- A shelf under a drone on which the battery is strapped.
- Needed: 300 a year.
- Datum: centre of the board, y to the nose.
- It hangs from four posts at (±45.5, ±55.5), with 6 mm feet and M2.5 threads. The screws come from below.
- Packs are up to 170 mm long (along y), 75 mm wide and 65 mm high. Loads come to 25 N.
- Users shift the pack fore and aft for balance, and straps must follow it.
- Folded arms hang 97 mm from the centre on both sides.
- At the nose a payload hangs under a board of its own, 74 mm above this one. That board's rear edge is at y = 111, or at 72.5 with its rails pushed back.
- Mass counts; used outdoors.

The posts set the size: 4.5 mm of board beyond each screw makes it 100 x 120 mm. Long packs overhang at nose and tail, and the folded arms are far away. At the tail the overhang does no harm. At the nose a centred pack of 170 mm reaches y = 85. With the payload's rails pushed back, that is 12.5 mm in under the payload board, where the pack can strike what hangs there. The user must then slide the payload forward or the pack back until they clear.

Three slots of 94 x 4 mm run along each side. A strap can sit anywhere along them, so it follows the pack when the user balances the drone. Cross slots near both ends take straps the other way. Four ovals and a centre hole remove more mass.

The slots cost strength, so the middle is checked with its holes taken off: 61 mm of width is left. A load of 25 N at mid-span, between posts 111 mm apart, gives 694 N mm, and in 2 mm sheet that is 17 MPa. Carbon-fibre epoxy bears 550.

At 300 a year the board is routed from sheet. So many slots would make a costly punch, but they cost the router only time.

The part in CadQuery (millimetres):

```python
"""Battery board."""

import math
import cadquery as cq

CLEARANCE = 2.7
BOARD_T = 2
BATTERY_W, BATTERY_L, BOARD_R = 100, 120, 4
POSTS = [(i * 45.5, j * 55.5) for i in (-1, 1) for j in (-1, 1)]


def fourfold(x, y):
    return [(i * x, j * y) for i in (-1, 1) for j in (-1, 1)]


def petal(length, width, tip_r):
    """An oval of four arcs."""
    tip = length / 2 - tip_r
    flank_r = (tip**2 + width**2 / 4 - tip_r**2) / (width - 2 * tip_r)
    meet = cq.Vector(tip, 0) + cq.Vector(tip, flank_r - width / 2).normalized() * tip_r
    return (
        cq.Workplane("XY")
        .moveTo(-meet.x, -meet.y)
        .threePointArc((0, -width / 2), (meet.x, -meet.y))
        .threePointArc((length / 2, 0), (meet.x, meet.y))
        .threePointArc((0, width / 2), (-meet.x, meet.y))
        .threePointArc((-length / 2, 0), (-meet.x, -meet.y))
        .close()
    )


plate = (
    cq.Workplane("XY")
    .rect(BATTERY_W, BATTERY_L)
    .extrude(BOARD_T)
    .edges("|Z")
    .fillet(BOARD_R)
    .pushPoints([(0, 0)])
    .circle(7.5)
    .cutBlind(BOARD_T)
    .pushPoints([(i * 77 / 2 + j * 7, 0) for i in (-1, 1) for j in (-1, 0, 1)])
    .slot2D(94, 4, 90)
    .cutBlind(BOARD_T)
    .pushPoints([(0, -107 / 2), (0, 107 / 2)])
    .slot2D(80, 5)
    .cutBlind(BOARD_T)
    .pushPoints([(0, -87 / 2), (0, 87 / 2)])
    .slot2D(53, 4.5)
    .cutBlind(BOARD_T)
    .pushPoints(POSTS)
    .circle(CLEARANCE / 2)
    .cutBlind(BOARD_T)
)

oval = petal(27, 13.5, 4.2).extrude(BOARD_T)
for x, y in fourfold(16, 19):
    plate = plate.cut(
        oval.rotate((0, 0, 0), (0, 0, 1), math.copysign(46, x * y)).translate((x, y, 0))
    )

result = plate
```
